- Gives the sloped control panel of a bench machine one clean, wipeable face, and hides the fixings that show in the steel.
- Datum: x from the panel's middle, v up the slope from its lower edge.
- Panel: 597 wide, flat from v = 2.5 to 128.7, with bends beyond.
- Touch screen: 154 × 86, centred at x = 0, v = 66.5, its glass 0.3 above the steel.
- SD card: 24 × 2.1, pushed in upright at x = 112, v = 70.
- Stop button: 22.3 hole at x = 201, v = 73.
- Stud ends show at x = ±88, v = 24.5 and 108.5, and at x = 101 and 123, v = 70.
- Fingers, flux and alcohol wipes; 200 a year.

With only 200 a year and three plain openings, I cut the sheet on a flatbed knife plotter from self-adhesive polycarbonate film and need no die. A laser would brown the edges of polycarbonate. It is 0.5 mm thick, so the screen's glass lies 0.2 mm below its surface and the glass's edge catches no finger or cloth. The film's own edge does stand 0.2 mm above the glass all round, and the 0.3 mm gap beside it runs on down through the steel, where no wipe reaches the flux. As drawn, the face thus isn't wipeable round the screen. Once the screen is in, a bead of neutral-cure silicone that suits polycarbonate must fill the gap and slope from the film down to the glass.

The film covers 597 mm across and runs from v = 3 to 128. It thus stays on the flat and doesn't lift at the bends.

The screen opening has 0.3 mm free on every side. The card slot is 3 mm wide and 29 mm long with round ends, which leaves the card 2.5 mm at each end and 0.45 mm at each face. All the stud ends lie under closed film. The outer corners have a 2 mm radius, since a sharp corner peels first.

The model, in CadQuery:

```python
"""Overlay."""

import cadquery as cq

WIDTH = 600
HALF = WIDTH / 2
OVERLAY_T, SCREEN_W, SCREEN_H, SCREEN_V = 0.5, 154, 86, 66.5  # v: up the sloped face from its nose
CARD_X = 112
CARD_V = 70
STOP_X = 201
STOP_V = 73
STOP_HOLE = 22.3


def plate(u0, u1, v0, v1, radius=2):
    return (
        cq.Workplane("XY")
        .moveTo((u0 + u1) / 2, (v0 + v1) / 2)
        .rect(u1 - u0, v1 - v0)
        .extrude(OVERLAY_T)
        .edges("|Z")
        .fillet(radius)
    )


# Screen, card slot and stop button, in the plane of the sloped face.
screen = plate(
    -SCREEN_W / 2 - 0.3,
    SCREEN_W / 2 + 0.3,
    SCREEN_V - SCREEN_H / 2 - 0.3,
    SCREEN_V + SCREEN_H / 2 + 0.3,
    0.5,
)
card_slot = cq.Workplane("XY").moveTo(CARD_X, CARD_V).slot2D(26 + 3, 3, 90).extrude(OVERLAY_T)
stop_button = cq.Workplane("XY").moveTo(STOP_X, STOP_V).circle(STOP_HOLE / 2).extrude(OVERLAY_T)

result = (
    plate(1.5 - HALF, HALF - 1.5, 3, 128)
    .cut(screen)
    .cut(card_slot)
    .cut(stop_button)
)
```
